- Carries one solar wing of a rover out from the body.
- Datum: the wing's hub axis. Distances run inward from it, along the middle of the wing's root panel.
- Root panel: lies flat on top, held by 4.8 mm tapping screws from below at 175, 320 and 465 mm.
- Body: two round posts, 38 mm across, with M8 threads in their tops at 625 and 745 mm. Their height is cut to suit.
- A printed bowl round the hub is carried by the outer end, from 118 mm on.
- A 4 mm cable runs from the body to the hub and should be covered.
- Inner limit: 850 mm, short of the other wing's support.
- Load: 100 N m of bending at the outer post with the wing spread.
- Dry surroundings. Four a year.

Four a year and a straight load path make this a job for stock tube. A rectangular 6061 tube, 76.2 × 50.8 mm with 3.175 mm walls, is sawn to 662 mm and drilled. Its flat top seats the panel, and the cable runs inside.

The section is weakest at the outer post, where holes cut both walls. There 100 N m gives about 9 MPa, so strength is ample.

Both kinds of screw have their heads inside the tube, so each place has a small hole in one wall and a larger one opposite. The M8 heads rest on the lower wall and drop in through 15 mm holes above. The panel's screws enter through 12 mm holes below and bear under the top wall.

CAD program (build123d, mm):

```python
"""Outrigger."""

from build123d import *

CLEAR = {3: 3.4, 4: 4.5, 5: 5.5, 8: 9, 12: 13.5}
OUTRIGGER, OUTRIGGER_WALL, OUTRIGGER_X = (76.2, 50.8), 3.175, (118, 780)
WING_POSTS, WING_SCREWS = (625, 745), (175, 320, 465)
OUTRIGGER_HOLES = ((WING_POSTS, 15, CLEAR[8]), (WING_SCREWS, CLEAR[5], 12))  # places, diameter above, diameter below
DOWN = (Align.CENTER, Align.CENTER, Align.MAX)
FLIP = Rot(180, 0, 0)


def bore(d, depth):
    """A hole down from each current location."""
    Cylinder(d / 2, depth, align=DOWN, mode=Mode.SUBTRACT)


def at(points, z, flip=False):
    return Locations(*(Pos(x, y, z) * (FLIP if flip else Rot()) for x, y in points))


(width, height), (start, end) = OUTRIGGER, OUTRIGGER_X
with BuildPart() as part:
    with BuildSketch(Plane.YZ.offset(start)):
        with Locations((0, -height / 2)):
            Rectangle(width, height)
            Rectangle(width - 2 * OUTRIGGER_WALL, height - 2 * OUTRIGGER_WALL, mode=Mode.SUBTRACT)
    extrude(amount=end - start)
    for places, top, bottom in OUTRIGGER_HOLES:
        with at([(x, 0) for x in places], 0):
            bore(top, OUTRIGGER_WALL)
        with at([(x, 0) for x in places], -height, True):
            bore(bottom, OUTRIGGER_WALL)

result = part.part
```
